A camera ball tilts between two arms. On one side the tilt motor drives it directly, and this stub axle joins the ball, the bearing and the motor's rotor.

Measure from the face on the ball, outward along the axis. The ball has a recess 36.15 mm across with three screw holes on a 28 mm circle, for 2.9 mm screws with 5.5 mm heads. The arm's inner face is at 6.5, with a lip of 23 mm bore up to 8. Behind the lip sits a 6803 bearing, 17 x 26 x 5, from 8 to 13; its inner ring is 19.9 mm across. The rotor has a 17 mm bore and occupies 15 to 27.

Loads are 38 N across the axis at 5 g and 0.2 N·m from the motor. The ball must not drift sideways. We build 40 a year, for outdoor use under an aircraft's nose.

Everything here is concentric, so I turn it from 7075-T6 bar and anodise it. The loads are small; fit and running true decide the shape.

A flange 36 mm across and 2.5 thick centres in the ball's recess and takes three screws through 3.2 mm holes. From it a 19.6 mm neck runs to 8 mm, where it forms the bearing's shoulder. That is just under the inner ring's 19.9, and it passes the arm's 23 mm lip freely.

The seat is 17 mm to j5, +0.005/−0.003. It is masked when the rest is anodised, as the film would add about 0.01 mm across it and pinch the bearing. A groove right behind the bearing takes a standard 17 x 1 circlip, which holds the ball sideways without a nut. Beyond it the shaft drops to 16.96 mm, so the bearing slides over easily and the rotor has room for glue. It ends flush with the rotor at 27 mm.

A 10 mm bore saves weight and still leaves 3.1 mm of wall under the groove.

The part in CadQuery (millimetres):

```python
"""Motor trunnion."""

import math
import cadquery as cq

TRUNNION_X, TRUNNION_FLANGE, TRUNNION_CIRCLE, TRUNNION_BORE = 39.5, (36, 2.5), 28, 10
YOKE_ARM_X = 46
LIP = 1.5
TILT_STATOR_Z = 10.5
BEARINGS = {"6803": (17, 19.9, 26, 5), "6804": (20, 23.8, 32, 7), "6805": (25, 28.8, 37, 7)}  # bore, inner ring, outside, width
STACK = 8


def half_section(points):
    """The section of a round piece from (diameter, z) points, to revolve about z."""
    return cq.Workplane("XZ").polyline([(d / 2, z) for d, z in points]).close()


def ring_of(diameter, count, start=0):
    return [(diameter / 2 * math.cos(a), diameter / 2 * math.sin(a)) for a in (math.radians(start + 360 * k / count) for k in range(count))]


def trunnion_screws():
    """x and y of the screws that hold the trunnion to the ball."""
    return ring_of(TRUNNION_CIRCLE, 3, 90)


TILT_BEARING = BEARINGS["6803"]
TILT_SEAT = YOKE_ARM_X + LIP - TRUNNION_X  # the bearing's shoulder on a trunnion
MOTOR_TRUNNION_END = YOKE_ARM_X - TRUNNION_X + TILT_STATOR_Z + STACK + 2


def trunnion_section(end):
    (flange, thick), (d, _, _, width), bore = TRUNNION_FLANGE, TILT_BEARING, TRUNNION_BORE
    groove = TILT_SEAT + width  # for a DIN 471 circlip 17 x 1
    return [(bore + 1, 0), (flange - 0.6, 0), (flange, 0.3), (flange, thick), (19.6, thick), (19.6, TILT_SEAT), (d, TILT_SEAT), (d, groove), (16.2, groove), (16.2, groove + 1.1), (d - 0.04, groove + 1.1),
            (d - 0.04, end - 0.4), (d - 0.8, end), (bore + 1, end), (bore, end - 0.5), (bore, 0.5)]


screw_holes = cq.Workplane("XY").pushPoints(trunnion_screws()).circle(3.2 / 2).extrude(TRUNNION_FLANGE[1])

result = (
    half_section(trunnion_section(MOTOR_TRUNNION_END))
    .revolve(360, (0, 0, 0), (0, 1, 0))
    .cut(screw_holes)
)
```
